A robot's wheel motor comes as a loose stator and rotor. It needs a housing on the gearbox. z runs outward from the gearbox's face, on the motor's axis.

- The gearbox has a recess 64 in diameter and 2.5 deep, and four M4 threads on an 80 circle.
- Stator: 60 outside, its stack from z = 9 to 19. The windings are 56.4 across and run 7 further out. It gives off heat.
- The air gap to the rotor is 0.6, so both must share one axis.
- The shaft's outer bearing is a 6000 (26 × 8), with its inner side at z = 28. Its outer ring must slide, and needs a stop on its outer side: a spring at the shaft's other end presses it outward with 40 N. The shaft goes on outward, 10 thick and then 7.
- A brake stands on the outer end at z = 38, held by three M3 screws on a 40 circle. An encoder cap of bore 60 must be centred there too.
- The motor lead, 6 thick, leaves sideways near z = 23.5 and is potted in there.
- Peak torque 1.4 N m. 200 a year.

Everything here depends on one axis, so I turn the cup from 6061-T6. The aluminium also carries the stator's heat to the outside through a wall 4 mm thick.

A spigot of 63.94 mm centres the cup in the gearbox, and a 90 × 5 mm flange takes the four M4 screws. The stator is bonded into a bore of 60.05 mm and stops on a shoulder at z = 19. Beyond it the bore narrows to 58.4 mm, which still clears the windings by 1 mm all round.

The end wall is 10 mm thick. It holds the bearing in a seat of 26.01 mm, in which the outer ring can slide. A 2 mm lip with an 18 mm hole stops the ring and lets the shaft through. The same wall gives the three M3 threads 10 mm of length.

Outside, a spigot of 59.96 mm and 3 mm height centres the encoder cap on the bearing's axis. An 8 mm hole in the side lets the lead out between the stack and the end wall.

The part in OpenSCAD (millimetres):

```openscad
/* Motor cup. */

$fn = 180;

CASE_OUT = 164;
STATOR_Z = 173;
STACK = 10;
LEAD_Z = 187.5;
CUP_END = 202;
CUP_SPIGOT = [60, 3];
SEAT_PLAY = 0.01;
CUP_PCD = 80;
BRAKE_PCD = 40;

edge = 0.5;
eps = 0.01;

stack = STATOR_Z + STACK - CASE_OUT;
end = CUP_END - CASE_OUT;

rim = 63.94 / 2;
spigot = (CUP_SPIGOT[0] - 0.04) / 2;
shoulder = end - CUP_SPIGOT[1];
mouth = 60.05 / 2;
seat = (26 + SEAT_PLAY) / 2;

module circle_of(diameter, count, start = 0)
    for (k = [0 : count - 1])
        rotate(start + 360 * k / count)
            translate([diameter / 2, 0, 0])
                children();

module bore(diameter, z0, z1)
    translate([0, 0, z0 - eps])
        cylinder(d = diameter, h = z1 - z0 + 2 * eps);

// A round piece along z; outer edges get a lead-in.
module turned()
    rotate_extrude()
        polygon([
            // outside, going up
            [rim - edge, -2], [rim, -2 + edge],
            [rim, 0],
            [45 - edge, 0], [45, edge],
            [45, 5 - edge], [45 - edge, 5],
            [34, 5],
            [34, shoulder - edge], [34 - edge, shoulder],
            [spigot, shoulder],
            [spigot, end - edge], [spigot - edge, end],
            // inside, going down
            [9 + edge, end], [9, end - edge],
            [9, end - 2 + edge], [9 + edge, end - 2],
            [seat, end - 2],
            [seat, end - 10 + edge], [seat + edge, end - 10],
            [58.4 / 2, end - 10],
            [58.4 / 2, stack],
            [mouth, stack],
            [mouth, -2 + edge], [mouth + edge, -2]
        ]);

difference() {
    turned();
    circle_of(CUP_PCD, 4, 45) bore(4.5, 0, 5);
    circle_of(BRAKE_PCD, 3, -90) bore(3, end - 10, end);
    // lead hole through the side wall
    translate([0, 34 - 9, LEAD_Z - CASE_OUT])
        rotate([-90, 0, 0])
            cylinder(r = 4, h = 9 + eps);
}
```
